Please design the cover that closes the back of a driverless lift truck's body. Measure x from the centreline, z from the floor, and y backwards from the body's rear plane. Nothing but the controls and fasteners may pass y = 0, because lifting uprights run 2 mm behind it.

- At y = -80 it meets a metal hood 756 wide and 807 high, with top edges rounded to 22.
- Sensors look out below z = 153.
- A lift carriage 460 wide crosses the rear plane at every height up to z = 771.
- Six steel posts stand at x = ±288, z = 190, 410 and 680. Each has a 19 mm hexagon face at y = -3, then a 10 mm neck to y = 0 with an M6 thread.
- A stop button and a sounder, both M22, sit at x = ±288, z = 715.

It takes knocks indoors at 5 to 40 °C. We need 200 a year, with cheap tooling.

A large shallow tray at 200 a year, with little money for tools, points to vacuum forming. ABS takes knocks, and 3 mm of wall matches the posts' necks: a washer clamps on the neck and the plastic carries no preload.

Sides and roof taper by 1.2° so that the cover leaves its tool. The rear corners are rounded to 50 mm and the top edge to 22 mm, which carries on the hood's line across a 0.6 mm gap.

The opening is routed 476 mm wide, which leaves the carriage 8 mm each side, and runs up to z = 776. It is open at the bottom rim, since the carriage starts below the cover. The roof joins the two sides.

The screw holes are 11.5 mm on 10 mm necks. The corner posts stand √(288² + 245²) = 378 mm from the middle of the six. ABS moves about 378 × 0.00009 × 20 K = 0.68 mm there, and has 0.75 mm. Two 22.5 mm holes take the controls.

CAD program (CadQuery, mm):

```python
"""Rear cover."""

import math
import cadquery as cq

HALF = 378
TOP = 807
REAR_R = 50
EDGE_R = 22
HEM = 153
WALL, COVER_HOLE = 3, 11.5  # formed ABS; its holes leave room round the posts' necks for it to swell
DRAFT = math.tan(math.radians(1.2))  # on the cover's sides and roof
SEAM_GAP = 0.6
HOOD_Y = -80
MAST_GAP, MAST_GAP_TOP = 238, 776  # the opening that the carriage runs in
REAR_X, REAR_POST_Z, STOP_Z = 288, (190, 410, 680), 715


def both(x, *rest):
    return [(-x, *rest), (x, *rest)]


def rear_body(deep, y0, z0):
    """The rear cover's outer shape, or what lies deep under it, from y0 backwards and from z0 up."""
    side = lambda y: HALF - deep - (y - HOOD_Y) * DRAFT
    roof = lambda y: TOP - deep - (y - HOOD_Y) * DRAFT
    above = (
        cq.Workplane("YZ")
        .polyline([(y0 - 10, roof(y0 - 10)), (10, roof(10)), (10, TOP + 20), (y0 - 10, TOP + 20)])
        .close()
        .extrude(HALF + 10, both=True)
    )
    return (
        cq.Workplane("XY", origin=(0, 0, z0))
        .polyline([(side(y0), y0), (side(-deep), -deep), (-side(-deep), -deep), (-side(y0), y0)])
        .close()
        .extrude(TOP + 10 - z0)
        .edges("|Z and >Y")
        .fillet(REAR_R - deep)
        .cut(above)
        .faces(">Z")
        .edges("not <Y")
        .fillet(EDGE_R - deep)
    )


REAR_SCREWS = [p for z in REAR_POST_Z for p in both(REAR_X, z)]
REAR_HOLES = {COVER_HOLE: REAR_SCREWS, 22.5: both(REAR_X, STOP_Z)}

opening = (
    cq.Workplane("XZ", origin=(0, 1, 0))
    .center(0, (HEM - 20 + MAST_GAP_TOP) / 2)
    .rect(2 * MAST_GAP, MAST_GAP_TOP - (HEM - 20))
    .extrude(WALL + 2)
    .edges("|Y and >Z")
    .fillet(12)
)

result = (
    rear_body(0, HOOD_Y + SEAM_GAP, HEM)
    .cut(rear_body(WALL, HOOD_Y - 5, HEM - 5))
    .cut(opening)
)
for d, places in REAR_HOLES.items():
    result = result.cut(
        cq.Workplane("XZ", origin=(0, 1, 0)).pushPoints(places).circle(d / 2).extrude(WALL + 2)
    )
```
